- Side member of a cleanroom cart's lower deck. It passes the load of a wafer pod to the front and rear legs.
- Datum: the middle of its length, y = 0, front negative; heights from the deck surface.
- Hollow legs, 30 × 30 mm, have their facing sides at y ±285, with air holes 15 mm below the deck surface. The member finishes flush with them inside and outside.
- Two hollow cross members, 20 × 20 mm, meet its inner face at y −160 and +40, centred 15 mm below the deck surface. They bring 60 N and 90 N down.
- A 2 mm pan meets the inner face, its top 3 mm below the deck surface.
- A hollow rim stands on top, with an air hole at y = 0, 15 mm in from the outer face.
- During building, all these hollows breathe out through this part. The outlet is then closed.
- Deck sag under 2 mm in total.
- Used on both sides of the cart: 400 a year. Neighbours are 304 stainless; wiped with isopropanol and water.

Between the legs there is 570 mm, so the rail is 304 box tube sawn square to that length. The 30 × 30 section finishes flush with the legs, and its inner flat is 26 mm high, enough for the 20 mm cross members.

The rear leg takes 64.5 N of the load, so the bending at y = 40 is 64.5 × 245 / 1,500 mm³ = 11 MPa in the 1.5 mm wall. Even with the whole 150 N at mid-span the rail would sag only about 0.13 mm, which leaves nearly all of the 2 mm to the rest of the deck.

Four 3 mm holes and the open ends let the frame breathe. Two in the inner face open into the cross members, one on top opens into the rim, and one underneath is the outlet, where liquid cannot settle before it is closed.

The top and bottom holes are both at mid-length on the centreline. Turned over, the same piece therefore fits the other side.

CAD program (CadQuery, mm):

```python
"""Lower side rail."""

import cadquery as cq

DEPTH = 630
TUBE, CORNER = 30, 2
WALL = 1.5
VENT = 3
POD_Y = -40  # the wafers' axis; the next two values place the cross members from it
PIN_DOOR_Y, PIN_BACK_Y = 80, -120
INNER_D = DEPTH - 2 * TUBE
TO_CROSS = [(POD_Y + y, 0) for y in (PIN_BACK_Y, PIN_DOOR_Y)]

# Along x, about its middle
bore = (
    cq.Workplane("XY")
    .box(INNER_D, TUBE - 2 * WALL, TUBE - 2 * WALL)
    .edges("|X")
    .fillet(CORNER - WALL)
)
tube = cq.Workplane("XY").box(INNER_D, TUBE, TUBE).edges("|X").fillet(CORNER).cut(bore)

# Vents: to the rim through the top, to the air through the underside
rim_and_air = cq.Workplane("XY").circle(VENT / 2).extrude(TUBE, both=True)

# Vents to the cross members, through the inner wall at +y only
cross = cq.Workplane("XZ").pushPoints(TO_CROSS).circle(VENT / 2).extrude(-TUBE)

result = tube.cut(rim_and_air).cut(cross)
```
